- Output shaft of a robot's wrist. A worm wheel in the middle turns it, and a hub on each end passes the torque to the forearm's two sides. Positions are from the middle, the same on both sides.
- Worm wheel: 20 mm bore with a 6 mm keyway, out to 10 mm.
- Ball bearings: 20 mm bore, from 11 to 20 mm.
- Hubs: 15 mm bore with a 5 mm keyway, from 20 to 38 mm. Nothing may stand out beyond them.
- Torque: 36 N m rated, 54 N m at peak, in both directions, shared by the two hubs.
- Swing: 90 degrees each way, slowly. Grease inside, lip seals outside.
- Annual need: 40.

Torque enters in the middle and leaves at both ends, so the shaft is symmetrical: a 20 mm journal 40 mm long, with a 15 mm stub on each end. Wheel and bearings go on over the stubs.

I turn it from 42CrMo4 and grind it, because the bearings need a close fit. Even if one hub took all 54 N m, the stub would see 159 MPa in torsion, reckoned on the 12 mm that its keyway leaves. That is still well within this steel's strength.

The keys are the tight spot. A 6 × 20 mm key under the wheel bears 103 MPa at 36 N m and about 154 MPa at peak. The 5 × 16 mm keys at the hubs bear about 109 and 164 MPa. Longer ones won't fit, as each stub is only 17.5 mm long. Their seats are closed at both ends, so the keys can't wander. The shaft stops at 37.5 mm, 0.5 mm inside the hubs.

The part in build123d (millimetres):

```python
"""Wrist shaft."""

from typing import NamedTuple
from build123d import *

LEAD_IN = 0.5  # chamfer on seats, spigots and shaft ends
SLIP, PRESS = 0.03, 0.02  # play of a keyed hub or a pilot; grip of a bearing or a locating dowel
KEYS = {2: (2, 1.2, 1.0), 3: (3, 1.8, 1.4), 4: (4, 2.5, 1.8), 5: (5, 3, 2.3), 6: (6, 3.5, 2.8), 8: (7, 4, 3.3)}  # DIN 6885, by width: height, depth in the shaft, depth in the hub


class Bearing(NamedTuple):
    bore: float
    outside: float
    width: float

    @property
    def seat(self):
        """N7, for a housing of aluminium."""
        return self.outside - PRESS

    @property
    def light_seat(self):
        """K7, for a small thin ring, whose play a tighter seat would take up."""
        return self.outside - PRESS / 2

    @property
    def journal(self):
        """k5, for a ground shaft."""
        return round(self.bore + PRESS / 2, 3)


def half_section(*corners):
    """The half section of a turned piece through corners (diameter, z) or (diameter, z, chamfer)."""
    points = [Vector(corner[0] / 2, 0, corner[1]) for corner in corners]
    outline = []
    for k, (point, corner) in enumerate(zip(points, corners)):
        neighbours = (points[k - 1], points[(k + 1) % len(points)])
        outline += [point + (other - point).normalized() * corner[2] for other in neighbours] if len(corner) > 2 else [point]
    return Face(Wire.make_polygon(outline))


def key_seat(shaft, width, length, *heights, sides=(1,)):
    """Closed keyways on the +x side of a shaft along z, or on both sides."""
    for side in sides:
        with BuildSketch(Plane.YZ.offset(side * (shaft / 2 - KEYS[width][1]))) as slots:
            with Locations(*[(0, z) for z in heights]):
                SlotOverall(length, width, rotation=90)
        extrude(slots.sketch, amount=side * KEYS[width][0], mode=Mode.SUBTRACT)


BEARING_6904 = Bearing(20, 37, 9)
JOINT_END = 15
JOINT_KEYS = ((6, 20), (5, 16))
JOINT_KEY_AT = 28.5
FOREARM_HALF = 35
GEARBOX_WIDE = 20
SKIN = 3


def keyed_shaft(bearing, shoulder, stub, end, keys, key_at, sides=(1,)):
    """A joint's shaft, with a key for the wheel in its middle and one for a hub on each end."""
    journal, stub_d = bearing.journal, stub - SLIP
    revolve(half_section((0, -end), (stub_d, -end, LEAD_IN), (stub_d, -shoulder), (journal, -shoulder, LEAD_IN), (journal, shoulder, LEAD_IN), (stub_d, shoulder), (stub_d, end, LEAD_IN), (0, end)), Axis.Z)
    key_seat(bearing.bore, *keys[0], 0, sides=sides)
    key_seat(stub, *keys[1], -key_at, key_at, sides=sides)


with BuildPart() as shaft:
    keyed_shaft(BEARING_6904, GEARBOX_WIDE, JOINT_END, FOREARM_HALF + SKIN - 0.5, JOINT_KEYS, JOINT_KEY_AT)

result = shaft.part
```
